- Two of these, joined back to back on the plane Y = 0, carry the pull in the rubber-covered eye of a cable connector.
- Datum: centre of the eye's hole, X along the pull.
- Hook: 12 mm thick. The pair bears 2,220 N, and separately a twist of 13.6 N·m about X.
- Rubber eye round the pair: 42 mm wide, 9 mm thick, tip at X 19.5. Its hole is 20 mm across with a flat at X −5.5.
- Rubber back wall that must take the pull: X −18.5 to −13.5, about 51 mm across. Keep its mean stress under 2 MPa.
- Rubber cross pad on that wall, over the bends: arms along Y and Z, 16 mm wide and 50 mm from tip to tip, top at X −5.5.
- The rubber is moulded round the steel, and the mould can reach it only through the eye's hole.
- Outdoors, wet. 80,000 pieces a year.

Each piece takes 1,110 N from the hook and has to spread it into soft rubber. An L shape does this: an upright with the hole, and a foot reaching 22 mm sideways and 39.6 mm wide. Two feet back to back keep the pull central. Each has about 645 mm² facing the pull, so the rubber sees 1.7 MPa.

The side bars are 10.3 × 1.9 mm and average only 1,110/39 = 28 MPa in the pull. The bend is the hard-worked place, estimated at 640 MPa and still to be tested. That calls for full-hard 301, with 965 MPa yield, stamped from 1.9 mm strip. The inside bend radius is 7.6 mm, four thicknesses, so that the hard strip does not crack.

The steel's hole is 0.5 mm smaller all round than the rubber's, which leaves a bare ledge for the mould to grip. Two 5 mm holes let rubber key through the foot.

CAD program (OpenSCAD, mm):

```openscad
// Eye reinforcement.

$fn = 96;

eps = 0.01;

PAD_TOP_X = 37.5;
EYE_X = 43;
EYE_TIP_X = 62.5;
EYE_W = 42;
EYE_CLIP = 9;
EYE_HOLE = 20;
EYE_T = 9;
EYE_HOLE_FLAT = PAD_TOP_X - EYE_X;
EYE_HOLE_CORNER = 2;
EYE_CORNER_R = 1.5;
RING_T = 1.9;
RING_COVER = 1.2;
RING_LEDGE = 0.5;
SOLE_X = -17.5;
FOOT_REACH = 22;
FOOT_CORNER_R = 16;
FOOT_BEND_R = 4 * RING_T;
// the rubber keys through each foot
KEY_HOLE = 5;
KEY_Y = 16;
KEY_PITCH = 10;

module rounded(r) {
    offset(r = r) offset(delta = -r) children();
}

module eye_outline(base_x, inset) {
    tip = EYE_TIP_X - EYE_X - inset;
    half = EYE_W / 2 - inset;
    clip = EYE_CLIP - inset / 2;
    rounded(EYE_CORNER_R)
        polygon([
            [base_x, half], [tip - clip, half], [tip, half - clip],
            [tip, clip - half], [tip - clip, -half], [base_x, -half]
        ]);
}

// The D-shaped hole for the hotstick's hook, about the middle of the eye.
module eye_hole(inset) {
    r = EYE_HOLE / 2 - inset;
    flat = EYE_HOLE_FLAT + inset;
    corner = EYE_HOLE_CORNER - inset;
    hull() {
        intersection() {
            circle(r);
            translate([0, -r]) square([r, 2 * r]);
        }
        for (side = [-1, 1])
            translate([flat + corner, side * (r - corner)]) circle(corner);
    }
}

// The strip seen from its edge: flat through the eye, then bent sideways (+Y) into the foot.
module bent_strip() {
    bend = FOOT_BEND_R + RING_T;
    translate([SOLE_X + bend, bend])
        difference() {
            offset(r = bend) square(EYE_W);
            offset(r = FOOT_BEND_R) square(2 * EYE_W);
        }
}

module foot_outline() {
    difference() {
        rounded(FOOT_CORNER_R)
            square([2 * FOOT_REACH, EYE_W - 2 * RING_COVER], center = true);
        for (side = [-1, 1])
            translate([KEY_Y, side * KEY_PITCH / 2]) circle(d = KEY_HOLE);
    }
}

module eye_reinforcement() {
    difference() {
        intersection() {
            linear_extrude(EYE_W + 2 * eps, center = true)
                bent_strip();
            rotate([90, 0, 0])
                linear_extrude(2 * EYE_W, center = true)
                    eye_outline(2 * SOLE_X, RING_COVER);
            rotate([90, 0, 90])
                linear_extrude(2 * EYE_X, center = true)
                    foot_outline();
        }
        rotate([90, 0, 0])
            linear_extrude(2 * EYE_T, center = true)
                eye_hole(RING_LEDGE);
    }
}

eye_reinforcement();
```
